- A rescue pack on the right flank makes a robotic fish lean. This part gives back about 0.25 N m of righting moment.
- Datum: hull axis; x from the nose, y right, z up.
- It is fixed to the side of a dry housing tube of 108 mm radius.
- The shell's inner face is about 171 mm from the axis on this side.
- A frame rib's front face is at x = 438 mm and may be touched; the next rib ends at x = 236 mm.
- The pack's bracket comes down to z = 37 mm. The pack spans x = 277 to 433 mm.
- It must keep its lift at 30 m of sea water, 0.3 MPa.
- No other load than its own lift. 5 a year.

Lift far out from the axis does most, so the block fills the gap between tube and shell directly under the pack. I rout it from rigid closed-cell PVC foam of 100 kg/m³, which withstands 0.3 MPa.

It is 60 mm long, up against the rib, and 54 mm high, centred on the hull's axis. That leaves 10 mm under the bracket. The inner face is cut to the tube's 108 mm radius for a full glue joint. The outer face follows the hull and stays just clear of the shell.

The volume is about 0.20 litre. Lift is 0.20 x 0.925 x 9.81 = 1.8 N at 138 mm, or 0.25 N m. Both curves lie in one plane, so a single outline cut through the slab makes the part. The corners are rounded to 3 mm.

The model, in CadQuery:

```python
"""Heel float. The solid is drawn with x to the right, y up and z aft; its origin lies on the hull's axis, 408 mm from the nose."""

import math
import cadquery as cq

HULL = [(0, 5), (20, 33), (50, 65), (100, 107), (200, 167), (300, 199), (420, 210), (550, 200), (700, 167), (850, 115), (1000, 54), (1060, 31)]
BEAM = 350 / 420
WALL = 3
TUBE_OD = 216
FLOAT_GAP = 2
STATION, THICK, LOW, HIGH = 408, 60, -27, 27  # middle of the block from the nose, its length, and where it ends below and above


def hull_row(x, inset=0):
    """Half height and half width of the hull at x, or of a surface that far inside it."""
    line, low, high = cq.Edge.makeSpline([cq.Vector(*row) for row in HULL]), 0, 1
    for _ in range(24):
        t = (low + high) / 2
        low, high = (t, high) if line.positionAt(t).x < x else (low, t)
    height, way = line.positionAt(t).y, line.tangentAt(t)
    return height - inset * math.hypot(1, way.y / way.x), BEAM * height - inset * math.hypot(1, BEAM * way.y / way.x)


height, width = hull_row(STATION + THICK / 2, WALL + FLOAT_GAP)
radius = (height**2 + width**2) / (2 * width)
middle, radius = round(width - radius), round(radius)
bore = TUBE_OD / 2

inner = math.sqrt(bore**2 - HIGH**2)
outer = middle + math.sqrt(radius**2 - HIGH**2)

foam = (
    cq.Workplane("XY")
    .workplane(offset=-THICK / 2)
    .moveTo(inner, LOW)
    .lineTo(outer, LOW)
    .threePointArc((middle + radius, 0), (outer, HIGH))
    .lineTo(inner, HIGH)
    .threePointArc((bore, 0), (inner, LOW))
    .close()
    .extrude(THICK)
    .edges("|Z")
    .fillet(3)
)

result = foam
```
